One half of an air-shower cabinet's shell also carries the door; 300 are made a year, for air up to 85% humid and isopropanol wiping. With x outward from the chamber wall, y from the booth's middle and z from the floor, it encloses x 0 to 300 and y −500 to 0, between base at z 45 and roof at z 2150, and meets the other half at y 0 on the outer side. Its chamber face takes M5 hinge screws into welded backing plates at y −490, −474 and −490, lying 13, 33 and 53 below z 185, 1740 and 1990 (take 3.1 kN at the top hinge); M5 jamb screws at y −436.1, six from z 137.5 every 380; and M4 cover-hinge screws at y −376.3, z 158, 188, 458, 488, 1755.5, 1785.5, 2055.5 and 2085.5. Inner covers lie in a rebate 7.1 deep from y −360.

One folded sheet can be door post, end wall and half the side wall at once, with no frame behind it and no outside corner joint. I use 1.21 mm stainless 304, laser cut and folded four times with 3 mm inside radii, 2105 mm tall.

The first fold makes the 7.1 mm rebate return. The last turns a 20 mm flange inward at y 0, where the other half's flange meets it, so the weld is inside the cabinet.

Thin sheet can't hold threads. The jamb and cover-hinge holes are therefore 6.4 and 5.4 mm, for M5 and M4 clinch nuts pressed in while the post is still loose and open to the press. The nine door-hinge holes are plain 5.5 mm clearance, because the backing plates take those threads and spread the hinge load over the sheet.

CAD program (CadQuery, mm):

```python
"""Right hinge post."""

import math
import cadquery as cq

SKIN = 1.21
CLEAR = {3: 3.4, 4: 4.5, 5: 5.5, 6: 6.6, 8: 9}  # ISO 273 medium
CLINCH_HOLE = {3: 4.2, 4: 5.4, 5: 6.4, 6: 8.7}
DEPTH, HEIGHT = 1000, 2250
CABINET, BASE_H, SILL_H, ROOF_H = 300, 45, 25, 100
FACE_Y, CEILING = DEPTH / 2, HEIGHT - ROOF_H
REBATE = 7.1
REBATE_Y = 360
POST_R = 3
LOW_SEAM, HIGH_SEAM = 600, 1700
SEAM_LEG = 20
COVER_W, SEAM_GAP = 2 * REBATE_Y - 3, 1
LOWER_COVER, UPPER_COVER = (BASE_H + 2, LOW_SEAM - SEAM_GAP), (HIGH_SEAM + SEAM_GAP, CEILING - 10)  # edges; both are hinged, and the upper one swings under the lamp
BUTT_Y = 150
BUTT_PITCH = 30
BUTT_X = (COVER_W / 2 + REBATE_Y) / 2
BUTT_FRAME_SCREW = 17
LEAF_T = 38.1
HINGE_OUT, HINGE_Z = 8, (185, 1740, 1990)
HINGE_SCREWS = [(18, 13), (34, 33), (18, 53)]
DOOR_GASKET_GAP = 2.8
STOP_Y = -FACE_Y + LEAF_T + DOOR_GASKET_GAP
FRAME_SCREW_Y = 23
FRAME_Z = (SILL_H + CEILING) / 2
JAMB_SCREWS = [380 * (k - 2.5) for k in range(6)]
HINGE_AXIS_Y = -FACE_Y - HINGE_OUT


def span(size, middle=0):
    return middle - size / 2, middle + size / 2


def holes(points, d):
    """Cutters through the skin at x = 0; the points are (y, z)."""
    return cq.Workplane("YZ").pushPoints(points).circle(d / 2).extrude(SKIN)


def cover_middle(cover):
    return (cover[0] + cover[1]) / 2


BUTT_ROWS = [y for s in (-1, 1) for y in span(BUTT_PITCH, s * BUTT_Y)]
BUTT_NUTS = [(-BUTT_X - BUTT_FRAME_SCREW, cover_middle(cover) + y) for cover in (LOWER_COVER, UPPER_COVER) for y in BUTT_ROWS]
POST_NUTS = [(STOP_Y + FRAME_SCREW_Y, FRAME_Z + z) for z in JAMB_SCREWS]
HINGE_HOLES = [(HINGE_AXIS_Y + y, z - drop) for z in HINGE_Z for y, drop in HINGE_SCREWS]


def post():
    """Half of a cabinet's shell, folded from the covers' rebate round to the seam in the middle of the side wall."""
    outer = [(REBATE, -REBATE_Y), (0, -REBATE_Y), (0, -FACE_Y), (CABINET, -FACE_Y), (CABINET, 0), (CABINET - SEAM_LEG, 0)]
    inner = [
        (REBATE, -REBATE_Y - SKIN),
        (SKIN, -REBATE_Y - SKIN),
        (SKIN, -FACE_Y + SKIN),
        (CABINET - SKIN, -FACE_Y + SKIN),
        (CABINET - SKIN, -SKIN),
        (CABINET - SEAM_LEG, -SKIN),
    ]
    body = (
        cq.Workplane("XY", origin=(0, 0, BASE_H))
        .polyline(outer + inner[::-1])
        .close()
        .extrude(CEILING - BASE_H)
    )

    # inside of the bends first, then the outside
    for bends, radius in ((inner[1:-1], POST_R), (outer[1:-1], POST_R + SKIN)):
        body = (
            body.edges("|Z")
            .filter(lambda e: any(math.hypot(e.Center().x - x, e.Center().y - y) < 0.01 for x, y in bends))
            .fillet(radius)
        )
    return body


result = (
    post()
    .cut(holes(POST_NUTS, CLINCH_HOLE[5]))
    .cut(holes(HINGE_HOLES, CLEAR[5]))
    .cut(holes(BUTT_NUTS, CLINCH_HOLE[4]))
)
```
